- Tells an inductive sensor that a weeding robot's tool rake is raised.
- Datum: centre of its seat, a round steel end 16 mm in diameter with an M6 thread. z points the way the seat moves, on an arc of 207 mm radius; x is to the right.
- Sensor: fixed. Its left face is at x = −10, and it senses steel up to 8 mm from that face.
- With the rake fully up, the sensor lies from z = 17 to 49, and from y = −12 to 30; y points to the arc's centre.
- The signal must come within the last 4° of the lift, which is about 14 mm of travel, and hold to the top.
- The flag must never strike the sensor, even with worn pivots.
- Vibration and wet soil; 100 a year.

The flag has to pass beside the sensor, not run towards it. One fold does that: a foot on the seat and a blade along the line of travel. If the rake overshoots, the blade just slides further past.

The blade's face runs at x = −13, 3 mm from the sensor. That leaves 5 mm of sensing range, and some play before they touch. It is 46 mm long, so it covers 29 of the sensor's 32 mm at the top. Four degrees earlier it covers about 14 mm, not quite half, so the exact switching point has to be tried.

It must be steel, since the sensor's range is given for steel. Sheet S235, 2 mm thick, is laser cut, bent once and zinc plated. The blade is 24 mm wide and its free corners are rounded to 4 mm. One M6 screw through a 6.6 mm hole holds it, so a bent flag can be changed quickly. On the round seat only the screw's grip keeps the flag from turning, and a turn of about 13° would bring the blade's edge against the sensor. Tightening drags it that way, so the flag must be held square meanwhile, and the screw needs medium-strength thread locker against the vibration.

CAD program (OpenSCAD, mm):

```openscad
// Lift flag. The lift sensor's target; the origin is on its screw.

$fn = 96;

CLEAR_6 = 6.6;  // M6 clearance hole, ISO 273 medium
GUIDE_D = 16;
FLAG = [46, 24, 2];
FLAG_GAP = 3;
SENSOR = [20, 32, 42];

long = FLAG[0];
wide = FLAG[1];
t = FLAG[2];
blade = -SENSOR[0] / 2 - FLAG_GAP - t;
corner_r = 4;
eps = 0.01;

function arc(c, r, from, to, steps = 24) =
    [for (i = [0:steps]) let (a = from + (to - from) * i / steps)
        c + r * [cos(a), sin(a)]];

// Section of a sheet t thick, bent to the inside radius r.
// It runs down from [left, top] to the corner at [left, 0], then along to [right, 0].
module folded(t, r, left, top, right) {
    centre = [left + t + r, t + r];
    polygon(concat(
        [[left, top]],
        arc(centre, r + t, 180, 270),
        [[right, 0], [right, t]],
        arc(centre, r, 270, 180),
        [[left + t, top]]
    ));
}

// What rounding takes off the corner at [0, 0] of a shape that lies below and left of it.
module corner_cut(r) {
    translate([-r, -r])
        difference() {
            square(r + eps);
            circle(r);
        }
}

difference() {
    rotate([90, 0, 0])
        linear_extrude(wide, center = true)
            folded(t, t, blade, long, GUIDE_D / 2);

    // rounded top corners of the blade
    for (side = [0, 1])
        mirror([0, side, 0])
            translate([blade - eps, wide / 2, long])
                rotate([90, 0, 90])
                    linear_extrude(t + 2 * eps)
                        corner_cut(corner_r);

    // screw hole
    translate([0, 0, -eps])
        cylinder(d = CLEAR_6, h = t + 2 * eps);
}
```
